A steel stem slides through the aluminium ceiling of an air cylinder and needs a bearing there.

- Stem: Ø31.94, ground and hardened, with a stroke of 19 mm.
- Seat: Ø37 H7, 10.2 mm deep, entered from below. It ends at a shoulder with a Ø32.3 hole.
- Nothing closes the seat's lower end, and the stem drags on the bearing at each stroke. It must stay in up to 90 °C.
- Below it a piston recess comes up to the mouth of the seat as a hard stop, so nothing may protrude.
- Side load: up to 12 kN, with friction of 0.12 in the drive, if one gripper jaw takes the whole force.
- The air carries little oil.

At 10 mm long the bush sees 12,000 / (32 × 10) = 38 MPa. Phosphor bronze carries that at slow, short strokes with little oil. It is turned, with both diameters held to grade 7.

Only the press fit keeps it from following the stem down. The outside is Ø37.07, so it is 0.07 tight at nominal size. Bronze grows less than aluminium, which costs about 0.013 of that at 90 °C, and enough remains.

Pressing also closes the bore. Up to about three quarters of the squeeze arrives there, so the bore is turned to 32.04. It ends near 31.99, with about 0.05 of play on the stem. Bored to 32.00 it could close almost onto the stem.

Pressed up to the shoulder, it ends 0.2 inside the seat, clear of the piston's stop. The leading end has a 0.5 chamfer to start it squarely.

The model, in OpenSCAD:

```openscad
// Stem bush.

$fn = 192;

EDGE = 0.5;
BUSH_D = 37;
BUSH_L = 10;
BUSH_PRESS = 0.07;
BUSH_BORE = 32.04;  // as turned; pressing closes it to about 31.99

bore = BUSH_BORE / 2;
outside = (BUSH_D + BUSH_PRESS) / 2;

module bush() {
    rotate_extrude()
        polygon([
            [bore, -BUSH_L],
            [outside, -BUSH_L],
            [outside, -EDGE],
            [outside - EDGE, 0],
            [bore + EDGE, 0],
            [bore, -EDGE]
        ]);
}

bush();
```
